We need one fork for the front caster of a small indoor robot: it hangs from a swivelling steel stem and carries the wheel behind it. With the datum on the swivel axis at the fork's top (x forward, z up), the stem has a shank 4.04 mm in diameter that reaches down to z = -5, under a collar 5.6 mm wide, and a fixed block lies 0.6 mm above the top. The wheel is 22 mm across its tyre and 7.8 mm wide over its hubs, and turns on a 2 × 16 mm dowel along y at x = -12, z = -17, where the floor is at z = -28; the fork must swivel all the way round, hold stem and dowel without play, and bear 36 N upwards at the wheel.

The wheel trails the stem by 12 mm, so 36 N bends the fork's back with 432 N mm. Milled in ABS, the back is 15.8 mm wide and 5.3 mm thick. Beside the stem's hole 11.8 mm of width remains, and even without help from the cheeks the stress is only 432 / 55 = 8 MPa.

That thickness is also nearly all there is room for: the tyre's top comes to z = -6, 0.7 mm under the back. The gap is 8.2 mm wide, which gives the wheel 0.4 mm of side play, and leaves two cheeks of 3.8 mm.

The dowel's holes are 1.95 mm and the stem's is 4.0 mm, so both are press fits. The outline and the dowel's holes are cut from the side, then the gap and the stem's seat. The cheeks end at z = -22, 6 mm above the floor. The stem's grip is only 4.4 mm long between its lead-ins, so the same moment presses on its ends with 6 × 432 / (4 × 4.4²) = 33 MPa. That is the weak point, and is to be tested.

CAD program (CadQuery, mm):

```python
"""Caster fork."""

import cadquery as cq

PLATE = 3.2  # height of one level
HOLE_Z = 5.8
LEAD_IN = 0.3
TYRE_D = 43.2
CASTER_D = 22
TRAIL = 12
FORK_W, FORK_GAP, FORK_BACK, FORK_EDGE, FORK_R, FORK_PIN_HOLE = 15.8, 8.2, 5.3, 5, 2, 1.95
BEARING_BORE = 4
STEM_COLLAR = 0.6
AXLE_Z = TYRE_D / 2
GROUND_LEVEL = AXLE_Z - HOLE_Z  # height of level 0 above the floor


def level(plates):
    return GROUND_LEVEL + plates * PLATE


FORK_DROP = level(4) - STEM_COLLAR - CASTER_D / 2  # from the fork's top to its axle
FORK_OUTLINE = [(FORK_EDGE, 0), (-TRAIL - FORK_EDGE, 0), (-TRAIL - FORK_EDGE, -FORK_DROP - FORK_EDGE), (3 - TRAIL, -FORK_DROP - FORK_EDGE), (FORK_EDGE, -FORK_BACK)]

gap = cq.Workplane("XY", origin=(0, 0, -FORK_BACK - FORK_DROP)).box(4 * TRAIL, FORK_GAP, 2 * FORK_DROP)
gap = gap.translate((0, 0, FORK_DROP - FORK_DROP)) if False else cq.Workplane("XY").box(
    4 * TRAIL, FORK_GAP, 2 * FORK_DROP
).translate((0, 0, -FORK_BACK - FORK_DROP))

fork = (
    cq.Workplane("XZ")
    .polyline(FORK_OUTLINE)
    .close()
    .extrude(FORK_W / 2, both=True)
    .edges("|Y")
    .fillet(FORK_R)
    .copyWorkplane(cq.Workplane("XZ", origin=(0, -FORK_W / 2, 0)))
    .pushPoints([(-TRAIL, -FORK_DROP)])
    .cskHole(FORK_PIN_HOLE, FORK_PIN_HOLE + 2 * LEAD_IN, 90)
    .cut(gap)
    .copyWorkplane(cq.Workplane("XY"))
    .pushPoints([(0, 0)])
    .cskHole(BEARING_BORE, BEARING_BORE + 2 * LEAD_IN, 90, FORK_BACK)
)

result = fork
```
